This is the shaft of a 4000 rpm servo motor with a 2.5 N m peak, loaded by 89 N sideways at 13.15 mm ahead of the mounting face and by 89 N along the axis. Measured rearward from that face, it carries a 10 x 22 x 6 bearing from 4.8 to 10.8 mm, held in front by a 10 x 1 circlip; two 12 mm bore rotor hubs from 20 to 76 mm, with a 2 mm ring at each end; an 8 x 22 x 7 bearing from 91.5 mm; and a 6 mm bore encoder hub, 9 mm long, from 105.5 mm. In front, customers' couplings need 9.525 mm diameter over 20 to 25 mm and a 3/32 x 1/2 in key that stays tight when torque reverses; the shaft works indoors, unpainted, and 1,000 are made a year.

Bearings, rotor and encoder must run on one axis, so the shaft is turned from each end and its seats are then ground between centres. 420 stainless resists rust with only passivation, which does not alter the ground fits.

Diameters step down from a 15 mm collar toward both ends, so every piece slides on from its own side. The hub seat is 12.03 mm for a press fit. The front bearing's shoulder is 12.8 mm, low enough to touch only the inner ring. Undercuts 0.2 mm deep let the wheel reach the shoulders.

The output end is 22.5 mm long. Its keyway is 0.02 mm narrower than the key, which is pressed in. With the keyway's 1.34 mm taken off the diameter, 2.5 N m gives about 23 MPa of shear. The side load bends it most at the 9.6 mm undercut beside the front bearing's shoulder: 21.4 N at the rear bearing x 85.2 mm gives 21 MPa. Both are low for this steel.

The part in CadQuery (millimetres):

```python
"""Shaft."""

from math import hypot, radians, tan
import cadquery as cq

lead_in = 0.3
output_d = 9.525
output_l = 22.5
front_bearing = (10, 22, 6, 13.8)  # 6900
rear_bearing = (8, 22, 7, 12.5)  # 608
retainer_l = 6
retainer_y = -1.2
front_bearing_y = retainer_y + retainer_l
front_shoulder_y = front_bearing_y + front_bearing[2]
rear_bearing_y = 91.5
circlip_groove_d = 9.6  # DIN 471 10 x 1
circlip_groove_l = 1.1
sheet_t = 0.5
sheets = 112
stack_l = sheets * sheet_t
stack_y = 20
stack_end_y = stack_y + stack_l
hub_bore_d = 12
balance_t = 2
tip_break = 0.7
end_hole = (3, 8, 3.9)  # diameter, depth, mouth of the 60 degree centre
tail_centre = (1.6, 3, 3.2)
key = (25.4 * 3 / 32, 12.7)  # ASME B17.1 square key of keystock for a 3/8 in shaft, 3/32 x 1/2 in
key_fit = 0.02  # the keyway is P9, so that the key stays tight when the torque reverses
keyway = (key[0] - key_fit, key[1], 1.34)  # width, length, depth; underneath
keyway_from_tip = 3
front_journal_d = front_bearing[0] + 0.005  # k5
front_journal_y = 0.8
abutment_d = 12.8
collar_d = 15
collar_y = 14
hub_seat_d = hub_bore_d + 0.03
hub_seat_y = stack_y - balance_t
neck_d = 11
neck_y = stack_end_y + balance_t + 0.5
rear_journal_d = rear_bearing[0] + 0.005  # k5
tail_step_d = 7.8
tail_step_y = rear_bearing_y + rear_bearing[2] + 0.5
tail_bore_d = 6
tail_d = tail_bore_d - 0.02
tail_y = 105.5
tail_end_y = 114.5
undercut = (1, 0.2)  # width and depth at ground shoulders


def chamfered(corners):
    """(diameter, z) points of a turned outline; a third number breaks that corner at 45 degrees."""
    points = []
    for k, (d, z, *size) in enumerate(corners):
        if not size:
            points.append((d, z))
            continue
        for other in (corners[k - 1], corners[(k + 1) % len(corners)]):
            dx, dz = (other[0] - d) / 2, other[1] - z
            scale = size[0] / hypot(dx, dz)
            points.append((d + 2 * dx * scale, z + dz * scale))
    return points


def turned(corners):
    points = [(d / 2, z) for d, z in chamfered(corners)]
    return cq.Workplane("XZ").polyline(points).close().revolve(360, (0, 0, 0), (0, 1, 0))


shaft_front = [(0, -output_l), (output_d, -output_l, tip_break), (output_d, front_journal_y), (front_journal_d, front_journal_y + 0.5),
               (front_journal_d, front_shoulder_y), (abutment_d, front_shoulder_y, 0.2), (abutment_d, collar_y),
               (collar_d, collar_y, lead_in), (collar_d, hub_seat_y)]
shaft_rear = [(hub_seat_d, hub_seat_y), (hub_seat_d, neck_y), (neck_d, neck_y + 1.5), (neck_d, rear_bearing_y, 0.2),
              (rear_journal_d, rear_bearing_y), (rear_journal_d, tail_step_y), (tail_step_d, tail_step_y + 0.5),
              (tail_step_d, tail_y, 0.2), (tail_d, tail_y), (tail_d, tail_end_y, lead_in), (0, tail_end_y)]
shaft_grooves = [  # root diameter, from, to
    (circlip_groove_d, front_bearing_y - circlip_groove_l, front_bearing_y),
    (front_journal_d - 2 * undercut[1], front_shoulder_y - undercut[0], front_shoulder_y),
    (hub_seat_d - 2 * undercut[1], hub_seat_y, hub_seat_y + undercut[0]),
    (rear_journal_d - 2 * undercut[1], rear_bearing_y, rear_bearing_y + undercut[0]),
    (tail_d - 2 * undercut[1], tail_y, tail_y + undercut[0])]
keyway_y = keyway_from_tip + keyway[1] / 2 - output_l


def centre_hole(size, z, inward):
    d, depth, mouth = size
    return turned([(0, z), (mouth, z), (d, z + inward * (mouth - d) / 2 / tan(radians(30))), (d, z + inward * depth),
                   (0, z + inward * (depth + d / 2 / tan(radians(59))))])


shaft = turned(shaft_front + shaft_rear)
for d, start, end in shaft_grooves:
    shaft = shaft.cut(turned([(d, start), (collar_d, start), (collar_d, end), (d, end)]))
shaft = shaft.cut(centre_hole(end_hole, -output_l, 1))
shaft = shaft.cut(centre_hole(tail_centre, tail_end_y, -1))
shaft = shaft.cut(
    cq.Workplane("XZ", origin=(0, -output_d / 2, keyway_y))
    .slot2D(keyway[1], keyway[0], 90)
    .extrude(-keyway[2])
)

result = shaft
```
